- Carries the row of steel tines of one jaw in a bag claw.
- Nine tines, 12 mm across, pass vertically through it at 80 mm pitch, the middle one at the bar's centre. The pitch follows a roller conveyor.
- Each tine hangs down, then reaches 220 mm sideways under the bag, and carries up to 85 N at its tip.
- Each tine must be aimed and locked so that it cannot turn, and be replaced singly.
- Each tine hangs on an M12 lock nut that bears on the bar's top. Its shank has a hole for the dog point of a set screw, 5.6 mm across and 4.5 deep, which faces the outer side 5 mm above the bar's middle.
- Two swinging levers hold the bar from its outer side, at ±201 mm from the centre. Each has two M8 screws, 32 apart along the bar.
- The bar swings with the jaw, so it should be light.
- Dusty hall. 800 a year.

Twist governs here, not bending. Each tine turns the bar with 85 × 0.22 = 18.7 N·m. Between the levers up to two and a half tines add up, about 47 N·m. A solid 30 mm square takes that at roughly 8 MPa before the holes are counted, so aluminium is strong enough and light.

The section is set by the tines' fixing. A 12.1 mm hole in 30 mm leaves almost 9 mm of wall, just enough thread for an M8 set screw to lock each tine. These threads enter from the outer side, 5 mm above the bar's middle, where the screw's dog point meets the hole in the shank. The screw aims and clamps the tine; the nut carries it.

The levers' M8 threads, 19 deep, are in the same face, so one jig serves both rows. At 185 and 217 mm from the centre they fall between the tines at 160 and 240.

The bar is 700 mm long, which leaves 30 mm beyond the outermost tines. It is sawn from square stock and drilled.

CAD program (build123d, mm):

```python
"""Tine bar."""

import math
from collections import namedtuple
from build123d import *

Cut = namedtuple("Cut", "kind up places d depth cored", defaults=[0])


def polar(radius, angle):
    return radius * math.cos(math.radians(angle)), radius * math.sin(math.radians(angle))


ORIGIN = (0, 0)
DRAFT = 1.5
LEAD_IN = 0.8
PITCH = {3: 0.5, 4: 0.7, 5: 0.8, 6: 1, 8: 1.25, 10: 1.5, 12: 1.75, 16: 2, 20: 2.5, 24: 3}
TAP_DRILL = {3: 2.5, 4: 3.3, 5: 4.2, 6: 5, 8: 6.8, 10: 8.5, 12: 10.2, 16: 14, 20: 17.5, 24: 21}
WAYS = {"+X": (1, 0, 0), "-X": (-1, 0, 0), "+Y": (0, 1, 0), "-Y": (0, -1, 0), "+Z": (0, 0, 1), "-Z": (0, 0, -1)}
COUNTERSINK = 22.8
O_RING_LEAD_ANGLE = 30
RIGHT_CHEEK = -120
LEFT_CHEEK = 180
Stop = namedtuple("Stop", "seat angle dampers lug")
STOPS = {"axis 2 front": Stop((398, 580), 90, (-37, 37), (-80, 80)), "axis 2 rear": Stop((63, 850), 32, (-69,), (RIGHT_CHEEK, -32)),
         "axis 3 up": Stop((135, 551), 105, (140,), (105, LEFT_CHEEK)), "axis 3 down": Stop((290, 572), 20, (140,), (105, LEFT_CHEEK))}
WAYS |= {name: (polar(1, stop.angle)[0], 0, polar(1, stop.angle)[1]) for name, stop in STOPS.items()}
LEVER_X = 201
BAR_W = 30
BAR_L = 700
TINES = 9
TINE_PITCH = 80
LEVER_SCREWS_X = (-16, 16)
TINE_D = 12
TINE_SCREW = (8, 12)
TINE_SCREW_Z = 5
TINES_X = [TINE_PITCH * (k - (TINES - 1) / 2) for k in range(TINES)]


def outline(points):
    """A closed outline through (u, v) corners; a third figure rounds that corner."""
    bends = []
    for before, (u, v, *radius), after in zip([points[-1], *points], points, [*points[1:], points[0]]):
        corner = Vector(u, v)
        back, ahead = (Vector(*before[:2]) - corner).normalized(), (Vector(*after[:2]) - corner).normalized()
        if radius and radius[0]:
            half = math.acos(back.dot(ahead)) / 2
            leg, rise = radius[0] / math.tan(half), radius[0] / math.sin(half) - radius[0]
            bends.append([corner + back * leg, corner + (back + ahead).normalized() * rise, corner + ahead * leg])
        else:
            bends.append([corner])
    return joined(bends)


def wrapped(circles):
    """The outline that runs anticlockwise round (u, v, radius) circles; a negative radius is a hollow."""
    normals = [math.atan2(b[1] - a[1], b[0] - a[0]) - math.acos((a[2] - b[2]) / math.dist(a[:2], b[:2])) for a, b in zip(circles, [*circles[1:], circles[0]])]
    bends = []
    for (u, v, radius), start, end in zip(circles, [normals[-1], *normals], normals):
        turn = (end - start) % math.tau if radius > 0 else -((start - end) % math.tau)
        bends.append([Vector(u + radius * math.cos(start + turn * f), v + radius * math.sin(start + turn * f)) for f in (0, 0.5, 1)])
    return joined(bends)


def joined(bends):
    with BuildSketch() as sketch:
        with BuildLine():
            for bend, following in zip(bends, [*bends[1:], bends[0]]):
                if len(bend) == 3:
                    ThreePointArc(*bend)
                if (following[0] - bend[-1]).length > 1e-6:
                    Line(bend[-1], following[0])
        make_face()
    return sketch.sketch


def panel(u0, u1, v0, v1, radius=0):
    return outline([(u0, v0, radius), (u1, v0, radius), (u1, v1, radius), (u0, v1, radius)])


def centred(size, radius=0, centre=ORIGIN):
    return panel(centre[0] - size[0] / 2, centre[0] + size[0] / 2, centre[1] - size[1] / 2, centre[1] + size[1] / 2, radius)


def oblong(ends, width):
    return wrapped([(*end, width / 2) for end in ends])


def drafted(sketch, z0, z1, edge=0, draft=DRAFT):
    """A plan outline drawn from z0 to z1 with foundry draft, its far edge rounded."""
    with BuildPart() as part:
        extrude(sketch, abs(z1 - z0), dir=(0, 0, 1), taper=draft)
        if edge:
            fillet(part.edges().group_by(Axis.Z)[-1], edge)
    return Pos(0, 0, z0) * (part.part if z1 > z0 else part.part.mirror(Plane.XY))


def spun(points):
    """The solid of a half section given as (radius, z) corners."""
    with BuildPart() as part:
        revolve(Plane.XZ * outline(points), Axis.Z)
    return part.part


def drill_point(d):
    return d / 2 / math.tan(math.radians(59))


def pilot(cut):
    """Diameter and depth of the drill that goes before a tap or a reamer."""
    if cut.kind == "ream":
        return cut.d - 0.3 if cut.d < 13 else round(cut.d) - 0.5, cut.depth + 0.6
    return TAP_DRILL[cut.d], cut.depth + (3 if cut.kind == "tap" else 4) * PITCH[cut.d]


def thread_depth(cut):
    return cut.depth + (2 * PITCH[cut.d] if cut.kind == "tap through" else 0)


def cutter(cut):
    """What one feature takes away, with its mouth at the origin."""
    if cut.kind == "pad":
        return drafted(centred(cut.d), 0, cut.depth + 1, draft=0)
    if cut.kind == "slot":
        return drafted(oblong([(0, side * (cut.d[0] - cut.d[1]) / 2) for side in (1, -1)], cut.d[1]), 0, -cut.depth, draft=0)
    r, depth = cut.d / 2, cut.depth
    if cut.kind == "face":
        return spun([(0, 0), (r, 0), (r, depth + 1), (0, depth + 1)])
    if cut.kind == "seat":
        return spun([(0, 0), (0, -depth), (r, -depth), (r, -LEAD_IN), (r + LEAD_IN, 0)])
    if cut.kind == "lead-in":
        slope = math.tan(math.radians(O_RING_LEAD_ANGLE))
        return spun([(0, 0), (0, -depth - 1), (r - slope, -depth - 1), (r + depth * slope, 0)])
    if cut.kind == "groove":
        return spun([(cut.cored / 2, 0), (cut.cored / 2, -depth), (r, -depth), (r, 0)])
    if cut.kind == "countersunk":
        return spun([(0, 0), (0, -depth), (r, -depth), (r, r - COUNTERSINK / 2), (COUNTERSINK / 2, 0)])
    if cut.kind in ("bore", "spot", "drill"):
        return spun([(0, 0), (0, -depth - drill_point(cut.d) * (cut.kind == "drill")), (r, -depth), (r, 0)])
    (d, deep), depth = pilot(cut), thread_depth(cut)
    return spun([(0, 0), (0, -deep - drill_point(d)), (d / 2, -deep), (d / 2, -depth), (r, -depth), (r, 0)])


def facing(place, up):
    """The place with its z along up."""
    return Plane(place, x_dir=(0, 1, 0) if up in ("+X", "-X", *STOPS) else (1, 0, 0), z_dir=WAYS[up]).location


def machine(cuts):
    """Takes a table of machined features out of the part that is being built."""
    for faces in (True, False):
        tools = [facing(place, cut.up) * cutter(cut) for cut in cuts.values() if (cut.kind == "face") == faces for place in cut.places]
        if tools:
            add(tools, mode=Mode.SUBTRACT)


BAR_CUTS = {"tine holes": Cut("drill", "+Z", [(x, 0, BAR_W / 2) for x in TINES_X], TINE_D + 0.1, BAR_W + 1),
            "set screw threads": Cut("tap through", "+Y", [(x, BAR_W / 2, TINE_SCREW_Z) for x in TINES_X], TINE_SCREW[0], 11),
            "lever threads": Cut("tap", "+Y", [(side * LEVER_X + x, BAR_W / 2, 0) for side in (1, -1) for x in LEVER_SCREWS_X], 8, 19)}

with BuildPart() as part:
    Box(BAR_L, BAR_W, BAR_W)
    machine(BAR_CUTS)

result = part.part
```
